This panel closes the bus's right side above the glass, ahead of the door, and frames a route display. Lengths run from the middle of the bus, front negative; heights are above the road.

- The frame's face leans in by 1.75 degrees. It has rails at 2,300 and 2,555 and uprights near both ends.
- The window below ends at 2,288. Its glass is 6 mm thick and its back stands 4 mm off the frame. The two outer faces must be flush.
- The corner panel starts at -2,101, the panel over the door at -718. The roof's edge is at 2,583.
- The display is 1,120 x 164 with 5 mm corners, centred at -1,480 and 2,427. The frame carries it. Its front stands 9 mm off the frame.

Expect sun, rain, wash brushes and -20 to +40 °C. Ten a year.

The panel is flat, so it needs no mould: I rout it from ABS sheet with a 10 mm bit and paint it black. A laser would melt the edges and give off poisonous fumes. A thickness of 6 mm on a 4 mm polyurethane bead brings it flush with the glass.

It runs from -2,096 to -725 and from 2,292 to 2,580. That leaves 5 mm to the corner panel, 7 mm to the door's panel, 4 mm to the glass and 3 mm to the roof.

The window is 1,126 x 166, which leaves 3 mm at each end of the display and 1 mm above and below it. The display then sits 1 mm behind the face, out of the brushes' way. The narrowest web, below the window, is 52 mm and has the lower rail behind it.

The sun sets the end joints. ABS grows about 0.09 mm per metre and kelvin. In full sun the black panel reaches some 70 °C, 50 K above the shop, so 1,371 mm grows 6.2 mm, half of it at each end. A 1 mm joint to the corner panel would close. So would a 4 mm joint to the door's panel, as that panel grows some 3 mm the other way. Of the 7 mm there, just under 1 mm stays open. Of the 5 mm at the front, about 1 mm does, as the short corner panel grows less than 1 mm toward it.

The cold sets the window's length. From 20 down to -20 °C it shrinks 4 mm and the display only about 1 mm. With 1 mm at each end, the panel would press on the display's ends. Of the 3 mm, over 1 mm is left.

The part in FreeCAD (millimetres):

```python
"""Right front band, drawn flat with its back on z = 0 and its outer face at z = 6.

X runs from the middle of the bus, here with the front positive; Y runs up the leaning face from 275 above the road.
"""

import math

import FreeCAD as App
import Part
from FreeCAD import Vector

LEAN = 1.75                                       # of the sides, degrees
SILL_TOP = 275
DOORWAY = 720                                     # half of its width
GLASS = 6
SEAM = 4
ROUTER_R = 5.5
GLASS_TOP = 2288
BAND_TOP = 2580
BAND_Y = 2100
END_CUTS = 4, 3                                   # off the front and rear ends, as full sun lengthens the panel by 3 at each
DISPLAY_Z, DISPLAY_H = 2427, 164
SIDE_DISPLAY = 1120
DISPLAY_GAP = 3                                   # at each end of the display, as the window shrinks more in the cold
SIDE_DISPLAY_Y = -1480


def at(y, z):
    """The point of the flat panel for a place y along the bus and z above the road."""
    return Vector(-y, (z - SILL_TOP) / math.cos(math.radians(LEAN)), 0)


def window(centre, w, h, r=ROUTER_R):
    """A rounded rectangle, as deep as the glass."""
    box = Part.makeBox(w, h, GLASS, centre - Vector(w / 2, h / 2, 0))
    upright = [e for e in box.Edges if e.BoundBox.ZLength > GLASS / 2]
    return box.makeFillet(r, upright)


low = at(-DOORWAY - SEAM / 2 - END_CUTS[1], GLASS_TOP + SEAM)
high = at(END_CUTS[0] - BAND_Y, BAND_TOP)

sheet = Part.makeBox(high.x - low.x, high.y - low.y, GLASS, low)
display = window(at(SIDE_DISPLAY_Y, DISPLAY_Z), SIDE_DISPLAY + 2 * DISPLAY_GAP, DISPLAY_H + 2)

result = sheet.cut(display)
Part.show(result)
```
